- Holds the inlet end of a vacuum blower in a dock, keeps its vibration from the housing, and separates the suction side above from the exhaust below.
- Datum: the blower's axis and its top face, z = 0.
- Blower: 112 mm in diameter down to z = -36, 1 kg, 33,000 rpm; inlet eye 36 mm across in the top face.
- Round it: a plastic bore 118 mm across at z = +4, narrowing by 0.6° a side downward.
- Over it: a flat deck at z = +4 with an inlet grille 58 mm across, which must stay clear.
- Load: with the inlet blocked, 20 kPa over the blower's face lifts it with about 200 N.
- The weight rests on another mount. Warm, dusty air.
- 30,000 a year.

One ring has to seal and cushion in two directions, so its section is an angle: a skirt round the blower and a flange over its rim. It is compression moulded in EPDM, which stands warm air.

The gap round the blower is 3 mm and the skirt is 3.4 mm thick, so it is squeezed all round and centres the blower. It reaches 8 mm down the side. The flange is 4.5 mm thick in a gap of 4 mm, which closes the seal before the blower starts.

Blocked suction lifts the blower against this flange. The flange covers the rim from 98 to 112 mm in diameter, about 2,300 mm², so 200 N gives 0.09 MPa, which is light for solid rubber. Its 98 mm hole leaves the grille and the eye free.

The part in CadQuery (millimetres):

```python
"""Upper rubber cup, drawn round the blower's axis with the blower's top face at z = 284, not at z = 0."""

import cadquery as cq

DOCK_WALL = 3
SEAM_Z = 291
BLOWER_D = 112
BLOWER_Z = (172, 284)
DOCK_DECK_Z = SEAM_Z - DOCK_WALL


r, seat = BLOWER_D / 2, BLOWER_Z[1]
cup = (
    cq.Workplane("XZ")
    .polyline([
        (r - 7, DOCK_DECK_Z),
        (r + 3.3, DOCK_DECK_Z),
        (r + 3.5, seat - 8),
        (r + 0.1, seat - 8),
        (r, seat - 0.5),
        (r - 7.1, seat - 0.5),
    ])
    .close()
    .revolve(360, (0, 0, 0), (0, 1, 0))
)

result = cup
```
